The floor of a dredging hood needs a stiff front lip that carries a replaceable cutting edge. Datum is the auger's axis: the 4 mm floor ends 40 mm ahead of it, with its underside 172 mm below. The end plates stand 1,000 mm apart, and the auger sweeps a radius of 150 mm. The edge, 10 mm thick, lies underneath and has six countersunk M10 holes, 72 mm ahead of the axis and 180 mm apart. If it catches while the head is lifted, 3.6 kN pulls down at mid-span; driving into an obstacle pushes it back with 5.4 kN. One is needed per hood, 20 a year, and silt must slide over it.

A 4 mm floor would fold under the downward pull, so this bar has to span the hood. It is S355, 70 × 15 mm and 1,000 mm long, cut by laser and welded to the floor and into both end plates.

With its ends held, the moment is 3.6 kN × 1,000/8 = 450 N m, which gives about 185 MPa. On free ends it would be twice that, past the steel's 355 MPa yield, so the end welds matter. The backward push bends it the deep way, at about 61 MPa.

At 15 mm thick, its rear top corner stays 12 mm clear of the auger. The front is ground to a 30° bevel, down to 9 mm, to lead silt in. The six M10 threads go right through, and 25 mm screws end flush on top, so no stone catches on them.

The part in build123d (millimetres):

```python
"""Lip beam. The origin is the middle of its lower rear edge, 40 ahead of the auger's axis and 172 below it; +x points ahead, +z up."""

import math
from build123d import *

def tan(degrees):
    return math.tan(math.radians(degrees))


HOOD_W = 1000
LIP, LIP_NOSE = (70, HOOD_W, 15), 9  # a beam that is welded to the floor's front edge and into both end plates; the wear edge is screwed under it
EDGE_BEVEL = 30
EDGE_BOLTS = [(32, 180 * k - 450) for k in range(6)]


def bevelled(size, nose):
    """The section of a bar whose front edge is bevelled from above."""
    width, _, thick = size
    with BuildSketch(Plane.XZ) as section:
        Polygon((0, 0), (width, 0), (width, nose), (width - (thick - nose) / tan(EDGE_BEVEL), thick), (0, thick), align=None)
    return section.sketch


with BuildPart() as beam:
    extrude(bevelled(LIP, LIP_NOSE), LIP[1] / 2, both=True)
    with Locations(*EDGE_BOLTS):
        Hole(10 / 2)

result = beam.part
```
